By turning this small hub with a finger lever, the user clamps or frees a lamp's arm joint; there are three per lamp, so 6,000 a year, all on show in polished nickel. Its inner face bears on a greased 12 mm shim, an M6 bolt reaches 7.6 mm in from that face when locked and 7.8 mm at most, and the clamp force is 1,250 N, rising to 1,630 N. The lever is an 8 mm pin set square to the bolt's axis, with a knurled foot 6 mm across and 10 mm long to be pressed in up to its shoulder, and a finger may push its tip, 51 mm from the axis, with 60 N.

Thread and lever both need solid metal, one behind the other, and that sets the length. I turn the hub from 15 mm brass C360, which covers the shim, and mill the cross hole.

The M6 thread is 9.5 mm deep, so the bolt never reaches its end, and the drill stops at 11 mm. The lever's axis lies at 17.5 mm, leaving 3.5 mm of brass between its hole and the drilled one. At 23.5 mm long, the hub has 3 mm left on the far side.

The cross hole is 5.95 mm for a press fit on the 6 mm foot and goes 10.5 mm deep, with 3 mm of wall behind it. An 8.1 mm spot face, 6 mm from the axis, gives the pin's shoulder a flat seat in the round side, and a small countersink leads the foot in. The outer edge has a 1.2 mm chamfer.

The part in CadQuery (millimetres):

```python
"""Lever hub."""

import cadquery as cq

M6_D, M6_DRILL = 6, 5
NUT_D, NUT_L, NUT_CHAMFER, LEVER_Z = 15, 23.5, 1.2, 17.5
NUT_TAP, NUT_DRILL = 9.5, 11
LEVER_D = 8
FOOT_D = 6
FOOT_L = 10
LEVER_SHOULDER, LEVER_SPOT_D = 6, LEVER_D + 0.1  # the shoulder sits in a spot face, so far from the hub's axis
LEVER_SEAT_D, LEVER_SEAT_L, LEVER_LEAD = FOOT_D - 0.05, FOOT_L + 0.5, 0.5

lever_plane = cq.Workplane("YZ", origin=(LEVER_SHOULDER, 0, LEVER_Z))

hub = (
    cq.Workplane("XY")
    .circle(NUT_D / 2)
    .extrude(NUT_L)
    .faces(">Z")
    .edges()
    .chamfer(NUT_CHAMFER)
    .cut(cq.Workplane("XY").circle(M6_D / 2).extrude(NUT_TAP))
    .cut(cq.Workplane("XY").circle(M6_DRILL / 2).extrude(NUT_DRILL))
    .cut(lever_plane.circle(LEVER_SPOT_D / 2).extrude(NUT_D))
    .copyWorkplane(lever_plane)
    .pushPoints([(0, 0)])
    .cskHole(LEVER_SEAT_D, LEVER_SEAT_D + 2 * LEVER_LEAD, 90, depth=LEVER_SEAT_L)
)

result = hub
```
